- Covers the underside of an arm's outer link, between two side covers. Datum: the elbow axis, x along the link, y from its middle.
- It lies on the side covers' flanges and shares their M4 screws: every 65 from x 110 to 890, y ±59.
- Parts within 84 of the elbow axis turn past it; that axis is 15 above the strip's plane. At the tip, a ball joint's seat comes through the plane from x 922 on.
- A transport rest is bolted through it with two M5 screws at x 705, y ±20.
- With the arm folded shut, a rubber buffer on the inner link, 22 across, stands within 3 of it near x 115, y 0. It touches only if the elbow overruns.
- Cables leave through it around x 840, with plugs up to 34 across already fitted. A plate 106 × 84 then closes the way out, held by M4 screws at x 796 and 886, y ±35, from below only. It carries two cable glands, at x 822 and 866 on the middle line; their hexagons, up to 53 across corners, stand up into the strip's opening.
- It must come off for service. In view; 150 a year.

The strip carries little but the closing plate and the pull on its cables. The rest's screws only clamp it, so 1.5 mm aluminium sheet will do, cut flat by laser and powder coated. If the elbow overruns hard, the buffer can dent the sheet, and the strip is then replaced.

It runs from x 86 to 918, which clears the turning parts at one end and the ball joint's seat at the other. At 132 mm wide it covers the screw rows with 7 mm to spare, and its corners are rounded at 3 mm.

The way out for the cables is 91 × 56 mm with 16 mm corners. A 34 mm plug passes with room to tilt, the larger gland's nut clears the long sides by 1.4 mm, and the generous corners don't catch the sleeves. The closing plate overlaps it all round.

Nobody can reach behind the strip once it is on, so that plate's four screws go into M4 clinch nuts pressed into 5.4 mm holes. The sheet is thick enough to hold them.

The model, in FreeCAD:

```python
"""Upper belly strip."""

import FreeCAD as App
import Part
from FreeCAD import Vector


def pm(size, about=0):
    return (about - size, about + size)


def grid(xs, ys):
    """Every point that the given x and y values make."""
    return [Vector(x, y, 0) for x in xs for y in ys]


CLEAR = {3: 3.4, 4: 4.5, 5: 5.5, 6: 6.6, 8: 9, 10: 11, 12: 13.5}
CLINCH = {4: (5.4, 7.9, 2), 6: (8.7, 11, 4)}  # shank, body, height
SKIN = 1.5
UPPER_L = 940
PLATE_Y = 54
PLATE_T = 10
SCALLOP_R = 84
ROW_Y = PLATE_Y + PLATE_T / 2
STRIP_HALF = 66
UPPER_ROW = range(110, 891, 65)
UPPER_WEBS = (140, 440, 705)
OUTLET_X = (788, 894)
OUTLET_HOLES = grid((796, 886), pm(35))
REST_HOLES = 20


def block(x, y, z, r):
    """A box between limits; r rounds the edges that run along z."""
    box = Part.makeBox(x[1] - x[0], y[1] - y[0], z[1] - z[0], Vector(x[0], y[0], z[0]))
    upright = [e for e in box.Edges if e.BoundBox.ZLength > (z[1] - z[0]) / 2]
    return box.makeFillet(r, upright)


def drill(shape, d, depth, points):
    """Holes up from the points."""
    return shape.cut([Part.makeCylinder(d / 2, depth, p) for p in points])


def strip(start, end, row):
    sheet = block((start, end), pm(STRIP_HALF), (0, SKIN), r=3)
    return drill(sheet, CLEAR[4], SKIN, grid(row, pm(ROW_Y)))


sheet = strip(SCALLOP_R + 2, UPPER_L - 22, UPPER_ROW)
sheet = drill(sheet, CLEAR[5], SKIN, grid((UPPER_WEBS[-1],), pm(REST_HOLES)))
sheet = sheet.cut(block((OUTLET_X[0] + 7, OUTLET_X[1] - 8), pm(28), (0, SKIN), r=16))  # the harness goes through with its plugs on
sheet = drill(sheet, CLINCH[4][0], SKIN, OUTLET_HOLES)

result = sheet
Part.show(result)
```
